This is the back wall of a controller box on a beam; it carries motor and main board. Sizes (along, up) count from the box's centre.

- Box outline 216 × 64, corner radius 3. A rubber seal is squeezed on the front face: on the outer 2 mm along the long sides and 2.4 mm at the ends. It passes inside the cover's screws, up to 4.8 mm from their centres, and leaves them outside.
- Beam behind: four M4 × 8 screws through its 3 mm wall, at (-81, ±18) and (79, ±18).
- Shaft housing at (-81, 0): 17.96 across, with a collar 26 across and 2 thick, flush in front. An O-ring 15 × 1.5 in its groove seals it in the plate.
- Motor: four M3 screws from behind, with 0.5 mm sealing washers, on a 31 mm square round the housing; the beam has 7 mm holes behind their heads.
- Box cover: four M4 × 100 screws from the front at (±102, ±23.5). Their tips stand out 1 mm behind the plate, into holes in the beam 5 mm across and 1.6 mm deep.
- Switch M5 × 0.5 at (-43, 19.5); cable grommets for 10 mm holes at (-29, 16.5) and (-14, 16.5).
- Board: M3 spacers at (-1, ±22) and (91, ±22).
- IP54 inside; light.
- 240 a year.

The plate has to be flat for the seal and thick enough for threads. 6 mm of 6061-T6 gives both: the beam's screws find 5 mm of thread, and the cover's can use the full depth. The outline is cut by laser, then the plate is machined from both sides.

The shaft housing gets an 18 mm bore and, in front, a seat 26.4 mm across and 2 mm deep that sets its collar flush, so the motor's flange can clamp it. From behind, the motor's screws get seats 6 mm across and 3.3 mm deep, which leaves 2.7 mm of metal under them. On their washers the heads stand out by 0.2 mm, into the beam's holes, so the plate still lies flat.

Where nothing is screwed, a joined pocket 4 mm deep takes off about 65 g. It stays inside the sealing face and leaves full thickness round the holes. Its corners have a 5.5 mm radius for a stout cutter.

Threads that go right through are sealed with threadlocker.

CAD program (CadQuery, mm):

```python
"""Base plate. Carries motor and main board, and is screwed on from inside the beam. Its back lies at x = 0, and x points to the front"""

import cadquery as cq

CLEAR = {2.5: 2.9, 3: 3.4, 4: 4.5, 5: 5.5, 6: 6.6}
CHAMFER = 0.5  # leads the shaft housing into its bore
AXIS_Z = 33  # height of the drive shaft and of the box's centre above the beam's lower edge
TRAVEL_OUT = -5
CARRIAGE_Y = 73
MAGNET_Z = 19.5
DRIVE_Y = 30
NOSE_D = 18
COLLAR_D = 26
COLLAR_T = 2
COLLAR_SEAT_D = COLLAR_D + 0.4
HEAD_SEAT_D = 6
MOTOR_HOLES = 31
MOTOR_SCREW_SEAT = 3.3
MOTOR_SPOTS = [(y, z) for y in (-MOTOR_HOLES / 2, MOTOR_HOLES / 2) for z in (-MOTOR_HOLES / 2, MOTOR_HOLES / 2)]
LEAD_YS = (82, 97)
LEAD_Z = 49.5
LEAD_HOLE = 10
BOX_Y, BOX_L, BOX_H, BOX_R = 111, 216, 64, 3
BOX_PORTS = [(y, z) for y in (-102, 102) for z in (-23.5, 23.5)]  # threads for the cover's screws, outside the seal
BASE_T = 6
BASE_SPOTS = [(y, z) for y in (DRIVE_Y, 190) for z in (15, 51)]  # near the plate's ends, so that the beam backs it against the seal
SWITCH_Y = CARRIAGE_Y + TRAVEL_OUT
SWITCH_Z = AXIS_Z + MAGNET_Z
SWITCH_D = 5
BASE_DRIVE, BASE_MOTOR = [(DRIVE_Y, AXIS_Z)], [(DRIVE_Y + y, AXIS_Z + z) for y, z in MOTOR_SPOTS]
BASE_SWITCH, BASE_LEADS = [(SWITCH_Y, SWITCH_Z)], [(y, LEAD_Z) for y in LEAD_YS]
BASE_POCKET_SPANS, BASE_POCKET_DEPTH, BASE_POCKET_R = [(-55, -7, -27, 8), (5, 73, -27, 27), (-55, 94, -12, 8)], 4, 5.5
MAIN_BOARD_Y = 156
MAIN_BOARD_SPOTS = [(y, z) for y in (-46, 46) for z in (-22, 22)]


def on_base(spots):
    """Spots given on the beam, in the controller's own sizes."""
    return [(y - BOX_Y, z - AXIS_Z) for y, z in spots]


def span(x, u0, u1, v0, v1, depth, radius):
    """A rounded block between its four sides, from x to the front."""
    return (
        cq.Workplane("YZ", origin=(x, 0, 0))
        .center((u0 + u1) / 2, (v0 + v1) / 2)
        .rect(u1 - u0, v1 - v0)
        .extrude(depth)
        .edges("|X")
        .fillet(radius)
    )


base = (
    cq.Workplane("YZ")
    .rect(BOX_L, BOX_H)
    .extrude(BASE_T)
    .edges("|X")
    .fillet(BOX_R)
)

base = (
    base.copyWorkplane(cq.Workplane("YZ", origin=(BASE_T - COLLAR_T, 0, 0)))
    .pushPoints(on_base(BASE_DRIVE))
    .circle(COLLAR_SEAT_D / 2)
    .cutBlind(COLLAR_T)
    .pushPoints(on_base(BASE_DRIVE))
    .cskHole(NOSE_D, NOSE_D + 2 * CHAMFER, 90)
)

base = (
    base.copyWorkplane(cq.Workplane("YZ"))
    .pushPoints(on_base(BASE_MOTOR))
    .circle(CLEAR[3] / 2)
    .cutThruAll()
    .pushPoints(on_base(BASE_MOTOR))
    .circle(HEAD_SEAT_D / 2)
    .cutBlind(MOTOR_SCREW_SEAT)
    .pushPoints(BOX_PORTS + on_base(BASE_SPOTS))
    .circle(4 / 2)
    .cutThruAll()
    .pushPoints(on_base(BASE_SWITCH))
    .circle(SWITCH_D / 2)
    .cutThruAll()
    .pushPoints(on_base(BASE_LEADS))
    .circle(LEAD_HOLE / 2)
    .cutThruAll()
    .pushPoints([(y + MAIN_BOARD_Y - BOX_Y, z) for y, z in MAIN_BOARD_SPOTS])
    .circle(3 / 2)
    .cutThruAll()
)

for sides in BASE_POCKET_SPANS:
    base = base.cut(span(BASE_T - BASE_POCKET_DEPTH, *sides, BASE_POCKET_DEPTH, BASE_POCKET_R))

result = base
```
